Design the inner side plate of a swinging arm; it locks the arm to the chassis. 150 a year. Measure u along the arm from its pivot, w upward. The arm rests 7.5° below level and lifts 20°.

- A cross tube, 80 square, ends on the plate at u 215 to 295, w −80 to 0.
- A shelf 10 thick, top at w −80, runs along it to u 643. A bar 12 thick stands on the shelf at u 425, up to w −40.
- A fixed quadrant beside the plate has a curved slot for M16 bolts, 17 wide, at radius 290. It runs from 45.5° to 17.5° below level; its ends must stop the arm.
- A spindle tube of 65 radius crosses above the shelf, with its centre between u 510 and 558, w 0.
- A proximity sensor at radius 257, 42° below level, must see the plate only near the lowest position.

The clamp carries 3,600 N along the arm. Wet site.

The quadrant's slot spans 28° and the arm moves 20°, so two bolts 8° apart meet the slot's ends at both limits. In the arm's own coordinates they sit at 38° and 30° below its axis, in 17 mm holes. Two bolts also keep the plate from turning about one.

A foot reaches down from the tube to these bolts. The load acts about 72 below the shelf. At the shelf the plate is at least 100 wide, which gives 3,600 × 72 / 20,000 = 13 MPa at 12 mm thick. S235 is ample.

The rear edge at u 205 covers the sensor with the arm down and uncovers its centre after about 3° of lift. Beyond u 469 the top edge drops to w −72, which leaves 7 under the spindle tube. Behind that it rises to w −30 to back the bar.

The plate is laser-cut with 6 mm corners. A router breaks the rim's edges, and it is painted after welding.

CAD program (CadQuery, mm):

```python
"""Arm cheek."""

from math import cos, radians, sin
import cadquery as cq

ARM_T = 12
ARM_TUBE = 80
ARM_TUBE_U = 255
SHELF_W = -80
SHELF_T = 10
SHELF_END = 643
JACK_U = 425
JACK_H = 40
CLAMP_R = 290
CLAMP_ANGLES = (-38, -30)
CLAMP_SLOT = 17


def polar(r, angle):
    return r * cos(radians(angle)), r * sin(radians(angle))


CLAMP_BOLTS = [polar(CLAMP_R, angle) for angle in CLAMP_ANGLES]

rear, front, top = ARM_TUBE_U - ARM_TUBE / 2 - 10, ARM_TUBE_U + ARM_TUBE / 2 + 10, SHELF_W + ARM_TUBE + 10
jack, under, foot = SHELF_W + JACK_H + 10, SHELF_W - SHELF_T - 12, CLAMP_BOLTS[0][1] - 27
cheek = (
    cq.Workplane("XY")
    .polyline([(rear, top), (rear, foot), (ARM_TUBE_U, foot), (front + 25, under - 25), (SHELF_END, under), (SHELF_END, SHELF_W + 8),
               (JACK_U + 44, SHELF_W + 8), (JACK_U + 16, jack), (front + 35, jack), (front, top)])
    .close()
    .extrude(ARM_T)
    .edges("|Z")
    .fillet(6)
    .faces(">Z")
    .workplane(origin=(0, 0, 0))
    .pushPoints(CLAMP_BOLTS)
    .hole(CLAMP_SLOT)
)

result = cheek
```
